In a hose-fed wash brush, this piece ends the pressurised waterway and aims a jet at a turbine. Its datum is the flat inner face of the head's 3.5 mm wall, a seat that takes an oval of 49.5 by 30.5 mm, with a 24.4 mm opening; outside, the handle's bore is 24.2 mm from 3.5 to 10.3 mm and 21.4 mm beyond, and wall and handle have two 3.8 mm screw holes, 39 mm apart. The turbine's shaft lies square to the seat's long axis and crosses the opening's axis 1 degree off square, 60 mm inside the datum, with blade tips 50 mm from that shaft; the jet must pass 44 mm from it, within 1 degree of square, push with at least 1.2 N at 2 bar and use at most 9 L/min at 4 bar. Joint and seal must hold 8 bar of cold water, the joint also 6 N m about the seat's long axis; 100,000 pieces are needed a year.

The aim comes first: a jet that starts 60 mm from the shaft and passes it at 44 mm leaves at asin(44/60) = 47 degrees. I put a hollow dome of 8 mm radius inside the wall and drill the jet through its 2.5 mm shell, square to the surface. At 2.8 mm it passes 7.3 L/min at 4 bar and pushes with 1.6 N at 2 bar. The dome ends 2 mm short of the blades.

An oval flange, 3.5 mm thick, bears on the seat from inside. Water pulls with 368 N and bending with 6,000 / 15 = 400 N, so two 10.5 mm bosses take tapping screws through the handle's holes. The jet passes 1.6 mm beyond the nearer one.

The tail steps from 24 to 21 mm. With the handle's own step this makes the O-ring's groove, where a 2 mm cord is squeezed 20%. An open step lets the acetal piece draw along its axis, with no parting line across the seal.

The model, in CadQuery:

```python
"""Nozzle."""

from math import cos, radians, sin, tan
import cadquery as cq

DRAFT, FINE_DRAFT = 1, 0.5
OVAL = (24.5, 15)
NOZZLE_FLANGE_T = 3.5
NECK_SCREW_X = 19.5
NECK_PILOT_D = 2.7
NECK_BOSS_D = 8
NECK_BOSS_L = 10.5
NOZZLE_D, NOZZLE_L, NOZZLE_BORE = 24, 12.5, 17
DOME_R, DOME_WALL, JET_D, JET_ANGLE = 8, 2.5, 2.8, 47
GLAND_D = 21
GLAND_Z = 7.5


def slope(angle):
    return tan(radians(angle))


def lean(length):
    """What the least draft takes off a radius over this length."""
    return length * slope(FINE_DRAFT)


def turned(*profile):
    """The solid of revolution of (radius, z) corners."""
    return cq.Workplane("XZ").polyline(profile).close().revolve(360, (0, 0, 0), (0, 1, 0))


def boss(d, foot, end, draft=FINE_DRAFT):
    """A round boss or core pin, d across at its foot, that narrows toward its end."""
    return turned((0, foot), (d / 2, foot), (d / 2 - abs(end - foot) * slope(draft), end), (0, end))


NECK_SCREWS = [(side * NECK_SCREW_X, 0, 0) for side in (1, -1)]
JET = cq.Vector(sin(radians(JET_ANGLE)), 0, -cos(radians(JET_ANGLE)))
drilled = True

flange = (
    cq.Workplane("XY")
    .ellipse(*OVAL)
    .workplane(offset=-NOZZLE_FLANGE_T)
    .ellipse(*(half - 2 * lean(NOZZLE_FLANGE_T) for half in OVAL))
    .loft()
)
# The tail, with a step for the O-ring
tail = turned((0, 0), (NOZZLE_D / 2, 0), (NOZZLE_D / 2 - lean(GLAND_Z), GLAND_Z), (GLAND_D / 2, GLAND_Z),
              (GLAND_D / 2 - lean(NOZZLE_L - GLAND_Z), NOZZLE_L - 1), (GLAND_D / 2 - 0.5, NOZZLE_L), (0, NOZZLE_L))

nozzle = (
    cq.Workplane("XY")
    .sphere(DOME_R, angle2=0)
    .union(flange)
    .union(tail)
    .cut(boss(NOZZLE_BORE, NOZZLE_L, 0))
    .cut(cq.Workplane("XY").sphere(DOME_R - DOME_WALL))
)
for screw in NECK_SCREWS:
    nozzle = nozzle.union(boss(NECK_BOSS_D, 0, -NECK_BOSS_L, DRAFT).translate(screw))
    nozzle = nozzle.cut(boss(NECK_PILOT_D, 0, -NECK_BOSS_L, -FINE_DRAFT).translate(screw))
if drilled:
    jet_plane = cq.Plane(origin=(0, 0, 0), xDir=(0, 1, 0), normal=JET)
    nozzle = nozzle.cut(cq.Workplane(jet_plane).circle(JET_D / 2).extrude(DOME_R))

result = nozzle
```
